On a greeter robot's chest sits a coloured shield that frames a loose cover panel, 144 × 129 mm with 26 mm corners, centred 1126 mm above the floor. Behind the panel is a 66 mm square loudspeaker, whose front lies 126 mm ahead of the shoulder axis and whose M3 screws are 54 mm apart both ways; its sound must get out. The chest's shell bulges to about 135 mm ahead of that axis. It has a 70 mm square window for the speaker and four 18 mm holes at ±45 mm, 1078 and 1176 mm high. In line with these, 51 mm ahead of the axis, the steel frame has M4 threads. The shield must hold the shell to the frame against a 40 N push, and give the panel's four pegs a grip in the same places. The pegs are 10.6 mm thick and carry 8 × 2 mm O-rings, 60 mm ahead of the frame; the panel's back stands 2 mm off the shield's floor. Annual need: 150.

Shield, speaker mount and the shell's fixing come together here, and one moulding in ABS does all three. The face is 254 mm wide and stands 3.8 mm proud of the chest, whose curve it follows; so does the tool's parting. Glue fills the 0.15 mm between shield and shell. The joint needs it: the legs pass the shell with play, and without glue a push would drive the shell back from the shield.

A recess 1.8 mm deep lies behind the panel, with about 2 mm free all round. As the panel stands 2 mm off its floor, the voice passes behind the panel and leaves by the gap round it, so no grille is needed.

Four hollow legs reach back through the shell to the frame. They are 14 mm across at the frame and widen forward by 1 degree a side for draft. An M4 screw drops down each well onto a 3 mm floor. The same wells then grip the panel's pegs.

Behind the recess, a 56 mm mouth and four 8 mm posts meet the speaker. The posts' 4 mm holes take M3 inserts.

CAD program (CadQuery, mm):

```python
"""Chest bezel. The shield round the chest panel. Its legs pass the shell and are screwed to the frame; the speaker sounds through its floor."""

import math
import cadquery as cq

TORSO = [(892, 103, 99, 85, 2.5), (918, 105, 101, 87, 2.5), (960, 114, 107, 91, 2.5), (1020, 135, 120, 96, 2.6), (1080, 155, 134, 100, 2.6),
         (1145, 165, 137, 104, 2.6), (1190, 157, 124, 100, 2.6), (1220, 133, 102, 89, 2.4), (1241, 94, 76, 71, 2.2), (1256, 62, 58, 57, 2),
         (1282, 46, 46, 46, 2)]
DRAFT, DRAFT_FADE = 3.5, 35  # the halves lean in from a seam down each side
BOND = 0.15
SHIELD = [(0, 1216), (60, 1214), (100, 1203), (121, 1178), (127, 1135), (117, 1078), (88, 1031), (48, 1000), (0, 987)]
SHIELD_HIGH, SHIELD_FLOOR = 3.8, 2
PANEL_W = 144
PANEL_H = 129
PANEL_R = 26
PANEL_Z = 1126
SPEAKER_Y = 126
SPEAKER_HOLES = 54
SPEAKER_MOUTH = 56
SOUND_GAP = 2
LEG_X, LEG_Z, LEG_D, LEG_END = 45, (1078, 1176), 14, 51  # where the torso's front half meets the frame
CLEAR = {3: 3.4, 4: 4.5, 5: 5.5, 6: 6.6, 8: 8.5}  # clearance holes, up to M6 to ISO 273


def count_to(values, limit):
    """How many of the values are no greater than the limit."""
    return sum(value <= limit for value in values)


def sizes_at(rows, z):
    """The sizes of a row at any height, on curves that pass through the rows and never overshoot them."""
    k = min(max(count_to([row[0] for row in rows], z) - 1, 0), len(rows) - 2)

    def rate(i, c):
        return (rows[i + 1][c] - rows[i][c]) / (rows[i + 1][0] - rows[i][0])

    def slope(i, c):
        p, q = rate(max(i - 1, 0), c), rate(min(i, len(rows) - 2), c)
        return 2 * p * q / (p + q) if p * q > 0 else 0

    a, b = rows[k], rows[k + 1]
    h = b[0] - a[0]
    t = (z - a[0]) / h
    return [(1 + 2 * t) * (1 - t) ** 2 * a[c] + t * (1 - t) ** 2 * h * slope(k, c) + t * t * (3 - 2 * t) * b[c] + t * t * (t - 1) * h * slope(k + 1, c)
            for c in range(1, len(a))]


def on_section(half, deep, n, turn):
    """x and depth on half a section, from turn 0 at +x to pi at -x; beyond these it runs on straight."""
    c, s = math.cos(turn), math.sin(turn)
    if s < 0:
        return math.copysign(half, c), deep * s
    r = (abs(c) ** n + s ** n) ** (-1 / n)
    return half * r * c, deep * r * s


def on_skin(z, turn, depth=0.0):
    """The point that lies depth under the outside of the torso's front half."""
    def plain(z, turn):
        half, front, _, n = sizes_at(TORSO, z)
        x, y = on_section(half, front, n, turn)
        return cq.Vector(x, -y, z)

    point = plain(z, turn)
    out = (plain(z + 0.1, turn) - plain(z - 0.1, turn)).cross(plain(z, turn + 0.001) - plain(z, turn - 0.001)).normalized()
    lean = math.tan(math.radians(DRAFT)) * DRAFT_FADE * (1 - math.exp(point.y / DRAFT_FADE))
    return point - out * (depth + lean)


def section_heights(rows, step=34):
    """Heights for a loft's sections: even along the outline, closer where it turns."""
    fine = [rows[0][0] + (rows[-1][0] - rows[0][0]) * k / 600 for k in range(601)]
    widths = [sizes_at(rows, z)[0] for z in fine]
    slants = [math.atan2(b - a, fine[1] - fine[0]) for a, b in zip(widths, widths[1:])]
    run = [0]
    for s, t in zip(slants, [slants[0], *slants]):
        run.append(run[-1] + (fine[1] - fine[0]) / math.cos(s) + 90 * abs(s - t))
    count = round(run[-1] / step)
    return [fine[0], *(fine[count_to(run, run[-1] * k / count)] for k in range(1, count)), fine[-1]]


def half_body(depth):
    """The solid inside the front half of the torso, depth under its outside; it runs past the seam and both ends."""
    wires = []
    heights = section_heights(TORSO)
    for z in heights:
        past = 14 / sizes_at(TORSO, z)[1]
        points = [on_skin(z, -past + (math.pi + 2 * past) * k / 20, depth) for k in range(21)]
        if z in (heights[0], heights[-1]):
            points = [cq.Vector(p.x, p.y, points[10].z) for p in points]
        wires.append(cq.Wire.assembleEdges([cq.Edge.makeSpline(points, parameters=list(range(21))), cq.Edge.makeLine(points[-1], points[0])]))
    return cq.Workplane(obj=cq.Solid.makeLoft(wires))


def front_view(half_outline, inset, y):
    """An upright wire at y, along an outline that is given for +x and is the same for -x."""
    points = half_outline + [(-x, z) for x, z in half_outline[-2:0:-1]]
    ways = [(cq.Vector(*b) - cq.Vector(*a)).normalized() for a, b in zip([points[-1], *points], [*points[1:], points[0]])]
    spline = cq.Edge.makeSpline([cq.Vector(x + inset * way.y, y, z - inset * way.x) for (x, z), way in zip(points, ways)], periodic=True)
    return cq.Wire.assembleEdges([spline])


def window(more):
    """A rounded rectangle, wider than the panel by more on each side."""
    return cq.Sketch().rect(PANEL_W + 2 * more, PANEL_H + 2 * more).vertices().fillet(PANEL_R + more)


def cone(x, y, z, d0, length, draft=1):
    """A round post that runs to the front from a point: d0 across there, widening by the draft."""
    d1 = d0 + 2 * length * math.tan(math.radians(draft))
    return cq.Solid.makeCone(d0 / 2, d1 / 2, length, cq.Vector(x, y, z), cq.Vector(0, -1, 0))


LEGS = [(x, z) for x in (LEG_X, -LEG_X) for z in LEG_Z]
EARS = [(x * SPEAKER_HOLES / 2, PANEL_Z + z * SPEAKER_HOLES / 2) for x in (1, -1) for z in (1, -1)]

# the face with its recess
rim = cq.Solid.makeLoft([front_view(SHIELD, inset, -y) for inset, y in ((-1.5, 50), (2, 160))])
recess = (
    cq.Workplane("XZ", origin=(0, -100, PANEL_Z))
    .placeSketch(window(SOUND_GAP - 0.5), window(SOUND_GAP + 0.5).moved(cq.Location((0, 0, 60))))
    .loft()
)
face = (
    half_body(-SHIELD_HIGH)
    .intersect(cq.Workplane(obj=rim))
    .cut(recess.cut(half_body(-SHIELD_FLOOR)))
    .cut(half_body(-BOND))
)

# the legs and the speaker's seat
posts = cq.Workplane(obj=cone(0, -SPEAKER_Y, PANEL_Z, SPEAKER_MOUTH + 4, 20))
for x, z in LEGS:
    posts = posts.union(cq.Workplane(obj=cone(x, -LEG_END, z, LEG_D, 110)))
for x, z in EARS:
    posts = posts.union(cq.Workplane(obj=cone(x, -SPEAKER_Y, z, 8, 20)))
bezel = face.union(posts.intersect(half_body(-SHIELD_FLOOR / 2)))

# the wells from the front
bezel = bezel.cut(cq.Workplane(obj=cone(0, -SPEAKER_Y, PANEL_Z, SPEAKER_MOUTH, 20)))
for x, z in LEGS:
    bezel = bezel.cut(cq.Workplane(obj=cone(x, -LEG_END - 3, z, LEG_D - 4.4, 117)))
bezel = bezel.cut(cq.Workplane("XZ", origin=(0, -LEG_END, 0)).pushPoints(LEGS).circle(CLEAR[4] / 2).extrude(4))

# the inserts' holes from behind
bezel = bezel.cut(cq.Workplane("XZ", origin=(0, -SPEAKER_Y, 0)).pushPoints(EARS).circle(4 / 2).extrude(7))

result = bezel
```
